Each wiper spindle of a car swings in two of these, one at each end of its housing.

Requirements:
- Spindle: 12 mm steel, plated, swinging up to 96° and back, about 65 times a minute at high speed, for 1.2 million wipes.
- Housing seat: 15 mm diameter at the mouth, narrowing by 1° a side, 10.5 mm deep, with two opposite keyways 2 mm wide and 17 mm across. One housing is nylon and one is aluminium; the same part fits both.
- End face of the housing: at least 18.8 mm across. A 17 mm collar or an 18 mm washer on the spindle runs 3.5 mm outside this face, and the part takes the end thrust between them.
- It must hold a 12 × 1.8 mm O-ring on the outer side of the bearing surface.
- Radial load up to 1,100 N when a blade is blocked.
- Rain and salt outside, −20 to 80 °C.
- 800,000 a year.

This bearing must run with little grease beside water and also carry a seal. Acetal slides well on steel, doesn't rust and takes up little water. Moulding gives the keys, flange and seal seat in one shot.

The plug is 10 mm long and follows the seat's 1° taper, 0.05 mm larger on diameter for a light press. That fit alone isn't trusted: two keys stop it turning, and the 18 mm flange, 3.5 mm thick, is trapped between housing and collar or washer.

A recess in the flange, 15 mm across and 2.3 mm deep, holds the O-ring. It leaves 1.5 mm for the 1.8 mm cord, a squeeze of 17%.

The bore is 12.1 mm, because pressing in closes it slightly and the spindle must still run free. It bears over 11.2 mm, so 1,100 N gives 1,100 / (12.1 × 11.2), about 8 MPa, and only at a stall.

The part in CadQuery (millimetres):

```python
"""Pivot bush. Its flange holds the O-ring, and is trapped between the housing and a collar or washer."""

import cadquery as cq

DRAFT = 1
BUSH_SEAT, BUSH_L, BUSH_GRIP = 15, 10, 0.05
PIVOT_BORE = 12.1
BUSH_FLANGE_D, BUSH_FLANGE, BUSH_KEY = 18, 3.5, (17, 2)
SEAL_ROOM = 2.3


def bush_plug(grow, length):
    """The outside of a pivot bush under its flange, with two keys against turning."""
    plan = cq.Sketch().circle(BUSH_SEAT / 2 + grow).rect(*BUSH_KEY).clean()
    return cq.Workplane("XY").placeSketch(plan).extrude(length, taper=DRAFT).mirror("XY")


flange = cq.Workplane("XY").circle(BUSH_FLANGE_D / 2).extrude(BUSH_FLANGE, taper=DRAFT)

result = (
    bush_plug(BUSH_GRIP / 2, BUSH_L)
    .union(flange)
    .faces(">Z")
    .workplane(origin=(0, 0, BUSH_FLANGE))
    .cboreHole(PIVOT_BORE, BUSH_SEAT, SEAL_ROOM)
)
```
